A boxing robot's forearm hangs from its elbow servo by this part, 600 a year. From the elbow axis, the servo case is 20 mm wide and runs 30.5 mm up the arm and 10 mm down; on it turn two discs, 20 mm across, with outer faces 52 mm apart, M2 threads on a 14 mm circle and an M3 screw head of 5.6 mm in the centre. The disc that doesn't drive can slide 0.4 mm each way along the axis. The forearm starts directly below, with M2 bolts 11 mm either side of the middle along the axis and 6 mm either side across it. It swings from straight to 120° without touching the case, only one disc drives, with up to 2.9 N m, and the hand takes blows and falls.

One driven disc has to turn the whole forearm, so its torque twists the fork's base. In 2 mm sheet, at the 20 mm wide bend, a stall gives 2,900 / (0.312 × 20 × 2²) = 116 MPa. 5052-H32 yields in shear near 111, so the sheet's skin just begins to yield. The whole section gives way only at 111 × 2² × (3 × 20 − 2) / 6 = 4,300 N mm, or 4.3 N m, so 2 mm holds a stall, with a trace of lasting twist at worst. 1.5 mm would give way at 2.4 N m. The fork is laser cut and folded into a U, 52 mm wide inside. Folded up to 0.3 mm narrow, it still slips on with the idle disc pushed home, and the screws then draw that disc out to the arm.

The base's outer face is 23.5 mm from the axis. At 120° its edge still passes the case by 2.4 mm, and a longer fork would only add leverage to blows.

Each arm ends halfway across its disc, in an open notch 8 mm wide. The fork therefore slides on past the centre screws, and three screws hold each side. Besides the four forearm bolts, the base has a ring of eight holes round a window, and two more at its ends, which this joint doesn't use.

CAD program (build123d, mm):

```python
"""Elbow fork. The base's outer face lies on z = 0, and the elbow axis runs along x at z = 23.5."""

from math import cos, radians, sin, tan
from build123d import *

T, THICK = 1.5, 2  # the frame; feet and arm forks, which take the blows. Bends have one thickness as their inner radius
M2_CLEAR = 2.2
HORN_D = 20
HORN_PCD = 14
HORN_HOLES = 8
HORN_FACE = 26  # horn and idler, from the middle of the case
HORN_WINDOW = 8
ELBOW_REACH = 23.5
FORK_BASE_W = 25
FOREARM_BOLT = (11, 6)
FORK_HOLE_X = 17


def four(x, y):
    return [(x, y), (-x, y), (-x, -y), (x, -y)]


def on_horn(*angles):
    return [(HORN_PCD / 2 * cos(radians(a)), HORN_PCD / 2 * sin(radians(a))) for a in angles]


ALL_ROUND = range(0, 360, 360 // HORN_HOLES)


def setback(angle=90, t=T):
    return 2 * t * tan(radians(angle / 2))


def fold(x, y, heading, width, angle=90, t=T):
    """Adds a bend whose outer corner is at (x, y) and faces heading. Gives the flange's outer plane, with y up the flange from that corner."""
    out, up, a = Vector(cos(radians(heading)), sin(radians(heading))), Vector(0, 0, 1), radians(angle)
    along, start = out.cross(up), Vector(x, y) - out * setback(angle, t)
    with BuildSketch(Plane(start + up * (t / 2), x_dir=along, z_dir=out)) as section:
        Rectangle(width, t)
    revolve(section.sketch, Axis(start + up * (2 * t), along), angle)
    return Plane((x, y, 0), x_dir=along, z_dir=up * cos(a) - out * sin(a))


def holes(points, d=M2_CLEAR):
    with Locations(*points):
        Circle(d / 2, mode=Mode.SUBTRACT)


def panel(x0, x1, y0, y1, r=0, mode=Mode.ADD):
    with Locations(((x0 + x1) / 2, (y0 + y1) / 2)):
        RectangleRounded(x1 - x0, y1 - y0, r, mode=mode) if r else Rectangle(x1 - x0, y1 - y0, mode=mode)


def horn_holes(x, y, angles=ALL_ROUND):
    """Mates with a round 25T horn: eight holes and the window for the centre screw."""
    holes([(x + u, y + v) for u, v in on_horn(*angles)])
    holes([(x, y)], HORN_WINDOW)


def half_horn(x, y, base):
    """The open end of an arm that covers half a horn; base is the direction in which the arm runs."""
    with Locations(*[(x + u, y + v) for u, v in on_horn(base - 90, base + 90)]):
        Circle((HORN_D - HORN_PCD) / 2)
    holes([(x, y)], HORN_WINDOW)
    holes([(x + u, y + v) for u, v in on_horn(*range(base - 90, base + 91, 360 // HORN_HOLES))])


reach = ELBOW_REACH
bolted = True

span = HORN_FACE + THICK
with BuildPart() as part:
    with BuildSketch():
        RectangleRounded(2 * (span - 2 * THICK), FORK_BASE_W, 2)
        horn_holes(0, 0)
        if bolted:
            holes([*four(*FOREARM_BOLT), (FORK_HOLE_X, 0), (-FORK_HOLE_X, 0)])
    extrude(amount=THICK)
    with BuildSketch(fold(span, 0, 0, HORN_D, t=THICK), fold(-span, 0, 180, HORN_D, t=THICK)):
        panel(-HORN_D / 2, HORN_D / 2, 2 * THICK, reach)
        half_horn(0, reach, 270)
    extrude(amount=THICK)

result = part.part
```
